This piece reaches forward from an upright plate at the end of a boom and carries a small hand controller beneath it. The plate is 9.5 mm thick, with two 6.6 mm holes 26 mm apart, one above the other. The controller's lid, 6.35 mm thick, lies level with its upper face 25.4 mm below the middle of those holes, and has two 5.5 mm holes 30 and 72 mm forward of the plate, in line with them. The controller weighs about 1.8 kg with its hanging cable, and this weight acts 74 mm forward of the plate. A hand can pull its handle down with 21 N, up to 141 mm forward of the plate. Two a year are needed.

The controller's 18 N at 74 mm, the hand's 21 N at 141 mm and the block's own 5 N at 44 mm put 4.5 N m on the joint with the plate. A solid block of aluminium bar, 44.45 × 50.8 mm and 88.9 mm long, turns that corner with no weld or bracket. At two a year, sawing and tapping stock bar costs less than milling a lighter shape, and the block weighs only 0.54 kg.

Two M6 threads, 19 mm deep, enter the rear face 26 mm apart. The block tends to pivot on its lower edge, 38 mm below the upper screw, which therefore carries about 4,500/38 = 120 N, little for M6.

Two M5 threads, 16 mm deep, enter the underside at 30 and 72 mm. The outer one lies almost in line with the controller's weight, and the wide flat face keeps the lid from rocking.

The part in FreeCAD (millimetres):

```python
"""Head block. Reaches forward from the upright plate, and the hand controller hangs under it.
The origin is the middle of the rear face, with z forward and y up."""

import FreeCAD as App
import Part
from FreeCAD import Vector

TAPPED = {3: 10, 4: 13, 5: 16, 6: 19}  # depth of blind tapped holes by thread
HEAD_BLOCK = (44.45, 50.8, 88.9)
HEAD_SCREWS = 26
HEAD_FEET = (30, 72)
Y, Z = Vector(0, 1, 0), Vector(0, 0, 1)


def holes(points, diameter, depth, way):
    """Holes that enter at the points and run along the way."""
    return [Part.makeCylinder(diameter / 2, depth, Vector(*p), way) for p in points]


block = Part.makeBox(*HEAD_BLOCK, Vector(-HEAD_BLOCK[0] / 2, -HEAD_BLOCK[1] / 2, 0))
block = block.cut(holes([(0, k * HEAD_SCREWS / 2, 0) for k in (-1, 1)], 6, TAPPED[6], Z))
block = block.cut(holes([(0, -HEAD_BLOCK[1] / 2, z) for z in HEAD_FEET], 5, TAPPED[5], Y))

result = block
Part.show(result)
```
